A hook stick works the handle of an indoor fused switch box, and this part carries the handle's 85° turn through the end wall (2.5 mm thick, bore 36.3 mm) to an arm inside. Measured from the wall's outer face, the handle's flat face lies 3 mm out and the arm's 7 mm in, and two M6 screws, 10 mm to each side of the axis, pass through all three; a door latch with a 36.3 mm bore also turns on the part, 4.8 to 6.8 mm in. With the door open and the handle OFF, a 2 mm plate lying 2.6 mm in brings a straight edge to 13.3 mm from the axis and must hold the part against 20.8 N m (160 N at 130 mm); the screws' line stands at 10° to that edge, its door end leaning toward it, and 2,000 are needed a year.

The plate's edge catches one corner of a flat, so the flat decides this part. It lies 13 mm from the axis on a 36 mm journal, which puts its corner 12.45 mm along: 20.8 N m / 12.45 mm = 1,670 N on a 2 mm edge. I take zinc rather than plastic for that, and die-cast it, as one shot gives flange, flat and screw holes together.

The 0.3 mm between flat and edge lets the handle move only 1.4° before it is held. The flat is 4.5 mm long and ends at the wall's inner face, so a full round still runs in the wall's bore.

A 50 mm flange, 2.9 mm thick, covers the bore, sets the handle's distance and keeps the part from passing inward; the arm holds it the other way. A pocket 7.1 mm deep from the arm's side avoids a thick lump that would shrink and go porous, and leaves metal round both screws. The holes widen toward both faces for draft.

The model, in CadQuery:

```python
"""Pivot, turning about the x axis. The wall's outer face lies at x = -178; +x runs into the box, +y toward the door."""

from math import cos, radians, sin
import cadquery as cq


def polar(r, angle, centre=(0, 0)):
    return centre[0] + r * cos(radians(angle)), centre[1] + r * sin(radians(angle))


BRACKET_T = 2.5
DRAFT = 0.6
SIDES = (-1, 1)
END_X = 175.5
WALL_X = END_X + BRACKET_T
HANDLE_X = -181
HANDLE_ANGLE = -10
PIVOT_D, PIVOT_FLAT, PIVOT_SCREWS = 36, 13, [polar(s * 10, HANDLE_ANGLE) for s in SIDES]
PIVOT_FACE, PIVOT_FLANGE = -WALL_X - 0.1, 50
ARM_X = -171


def section(x):
    """A workplane square to the X axis, in (y, z)."""
    return cq.Workplane("YZ", origin=(x, 0, 0))


pivot = section(PIVOT_FACE).circle(PIVOT_FLANGE / 2).extrude(HANDLE_X - PIVOT_FACE, taper=1)
pivot = pivot.union(section(PIVOT_FACE).circle(PIVOT_D / 2).extrude(ARM_X - PIVOT_FACE, taper=DRAFT))

# the flat that the interlock plate traps
flat = (
    section(ARM_X)
    .moveTo(0, -(20 + PIVOT_FLAT) / 2)
    .rect(40, 20 - PIVOT_FLAT)
    .extrude(-END_X - ARM_X, taper=DRAFT)
)
pivot = pivot.cut(flat)

corners = [(11, -9.5), (3, -5), (4, 3), (14.5, 4), (8, 13), (-4, 14.5), (-13, 8.5),
           (-3, 5), (-4, -3), (-14.5, -4), (-11, -9.5)]
outline = cq.Sketch().polygon(corners + corners[:1]).vertices().fillet(1).reset()
pivot = pivot.cut(section(ARM_X).placeSketch(outline).extrude(PIVOT_FACE - ARM_X, taper=2.5))

for face in (ARM_X, HANDLE_X):
    screws = section(PIVOT_FACE).pushPoints(PIVOT_SCREWS).circle(6.1 / 2).extrude(face - PIVOT_FACE, taper=-1.5)
    pivot = pivot.cut(screws)

result = pivot
```
